A drawbar between a robot and its cart can nod at each end, about a horizontal pin. 120 pins a year.

Measured along the pin from the drawbar's middle:
- Bushes: 14 bore, 12 long, from 18 to 30 on both sides, in steel cheeks whose outer faces are 60 apart.
- Between them lies a steel shank 32 wide with a 14 hole.
- Motion: 15 degrees each way, slow.
- Pull: 3,000 N.
- Worst case: when the robot's tyres slide sideways, the joint passes on a moment of about 680 N m about the vertical. Only the pin carries it.
- The pin must come out from one side with simple hand tools, and may not work loose.

Wet, dusty floors.

The pull hardly matters; the moment does. The bush centres are 48 mm apart, so each takes 680 / 0.048 = 14.2 kN. The shank's edge is 8 mm inside that centre, which puts 113 N m into the pin there, or 430 MPa on 13.9 mm diameter. Inside the shank it still rises, to an estimated 570 MPa. Quenched and tempered C45 yields near 430 MPa in this size. 42CrMo4 yields near 750 MPa, so the pin is made from that, bought as hardened and tempered bar.

The journal is 13.9 mm for a running fit in the 14 mm bushes. An 18 x 4 mm head stops it on one side. On the other, a 9 mm groove takes an E-clip, 61 mm from the head, which leaves 1 mm of end play over the 60 mm cheeks. The groove lies outside the bushes, where the pin no longer bends. The tip is chamfered for entry. It is turned and parted off, then zinc plated.

The model, in build123d:

```python
"""Pitch pin, along z from the underside of its head, which lies on a cheek's outer face, 30 from the drawbar's middle."""

from build123d import *

END_PLAY = 1  # along a pin between welded or coated faces
PITCH_D = 14
DRAWBAR = (40, 40, 3)
DOUBLER = (34, 26, 10)
PITCH_W = DRAWBAR[0] + 2 * DOUBLER[2]


def turned(*points):
    """A solid of revolution about z through (diameter, z) corners."""
    with BuildPart() as part:
        with BuildSketch(Plane.XZ):
            Polygon(*[(d / 2, z) for d, z in points], align=None)
        revolve(axis=Axis.Z)
    return part.part


d, groove = PITCH_D - 0.1, PITCH_W + END_PLAY

result = turned((0, -4), (18, -4), (18, 0), (d, 0), (d, groove), (9, groove), (9, groove + 1.15), (d, groove + 1.15), (d, groove + 4), (d - 2, groove + 5), (0, groove + 5))
```
